At one side of a powered knee, a thigh plate turns outside a shank plate. This cap covers the hinge bearing. It is fixed to the shank plate and must not touch the moving one. Origin: the hinge axis at the shank plate's outer face; y up, z outward.
- Moving plate: outer face at z 5. Round the axis it has a boss of 14 mm radius, up to z 7.5.
- A 13.6 mm axle cap, fixed to the shank, stands out to z 10.5 and stays reachable.
- Threads in the shank plate: M3 at (±7, -51), which the moving plate never reaches, and M2.5 at (12, -18), where a post up to 7 mm thick stays clear of it.
- Only knocks and handling.
- Four a year.

Light duty and four a year would suit a print in ABS, but ABS is too soft here, as the sum below shows. So the cap is milled from aluminium 7075-T6 and anodised black. It weighs 29 g, against 11 g in ABS. Foot, post, underside and pocket are cut in one setting, so that foot and post bear on the shank plate together; the outer side, with its recesses and chamfer, is cut in a second.

The cap stands on a solid foot below y -45, where two M3 screws hold it. From there it reaches up over the hinge as a round-ended bar, 35 mm wide. Its underside lies at z 5.6, 0.6 mm above the moving plate, and a pocket of 14.7 mm radius clears the boss by 0.5 mm above and 0.7 mm round it. That leaves a 2 mm roof at z 10.

A bar held at one end could be pressed onto the moving plate. A post 5.4 mm thick therefore goes down to the M2.5 thread and stays it near the axis. In ABS that would not be enough. Past the post 32 mm of bar stand free, with a second moment of area of about 105 mm⁴ on average, since pocket and hole thin them at the axis. At 2200 MPa, 10 N on the upper end would bend them 10 x 32³ / (3 x 2200 x 105) = 0.47 mm, and the tilt at the post would add at least 0.13 mm. That would use up the 0.5 mm over the boss, so a thumb could press the cover onto the moving plate. Aluminium, at 71000 MPa, is 32 times as stiff: 50 N bends the bar 50 x 32³ / (3 x 71000 x 105) = 0.07 mm, and the tilt adds at least 5 x 0.13 / 32 = 0.02 mm. Even at twice that sum, over 0.3 mm is left over the boss. A 15 mm hole leaves the axle cap in reach, so that can be tightened or taken off with the cover on; to reach the bearing, the cover must come off. The screw heads are sunk 2 mm, and the edge is chamfered.

The part in OpenSCAD (millimetres):

```openscad
// Near side cap. Stands on the lower plate and reaches over the upper plate's bearing; z = 0 is its foot.
//
// Milled from aluminium 7075-T6: in ABS a thumb could press it onto the upper plate.

$fn = 96;
eps = 0.01;

CLEARANCE = [[2.5, 2.9], [3, 3.4]];
PLATE = 4.5;
LOWER_IN = 46.5;  // inner faces of the lower side plates
UPPER_IN = LOWER_IN + PLATE + 0.5;
HINGE_BOSS_R = 14;
HINGE_BOSS = 2.5;
AXLE_CAP_D = 13.6;
CAP_HALF = 17.5;
NEAR_CAP_REACH = 42;
NEAR_CAP_SCREWS = [[-7, -51], [7, -51]];
NEAR_CAP_STAY = [12, -18];  // a third screw stays it, just clear of the upper plate's swing

AXLE_SHOULDER = UPPER_IN - LOWER_IN;
NEAR_CAP_HIGH = AXLE_SHOULDER + HINGE_BOSS + 0.5 + 2;
CHAMFER = 1.5;

// A bar with round ends along y, chamfered around its top.
module bar() {
    hull()
        for (y = [-NEAR_CAP_REACH, 0])
            translate([0, y, 0]) {
                cylinder(h = NEAR_CAP_HIGH - CHAMFER, r = CAP_HALF);
                translate([0, 0, NEAR_CAP_HIGH - CHAMFER])
                    cylinder(h = CHAMFER, r1 = CAP_HALF, r2 = CAP_HALF - CHAMFER);
            }
}

// A hole down from the top face.
module hole(d, depth) {
    translate([0, 0, NEAR_CAP_HIGH - depth])
        cylinder(h = depth + eps, d = d);
}

// A clearance hole right through, with a flat seat for the screw's head.
module screw_hole(size, head) {
    hole(lookup(size, CLEARANCE), NEAR_CAP_HIGH + eps);
    hole(head, 2);
}

difference() {
    union() {
        difference() {
            bar();
            translate([-CAP_HALF - 1, -NEAR_CAP_REACH - 3, -eps])
                cube([2 * CAP_HALF + 2, NEAR_CAP_REACH + 3 + CAP_HALF + 1, AXLE_SHOULDER + 0.6 + eps]);
            translate([0, 0, -eps])
                cylinder(h = NEAR_CAP_HIGH - 2 + eps, r = HINGE_BOSS_R + 0.7);
        }
        translate(NEAR_CAP_STAY)
            cylinder(h = NEAR_CAP_HIGH - 2, r = 2.7);
    }
    translate(NEAR_CAP_STAY)
        screw_hole(2.5, 5.2);
    hole(AXLE_CAP_D + 1.4, NEAR_CAP_HIGH + eps);
    for (p = NEAR_CAP_SCREWS)
        translate(p)
            screw_hole(3, 6.4);
}
```
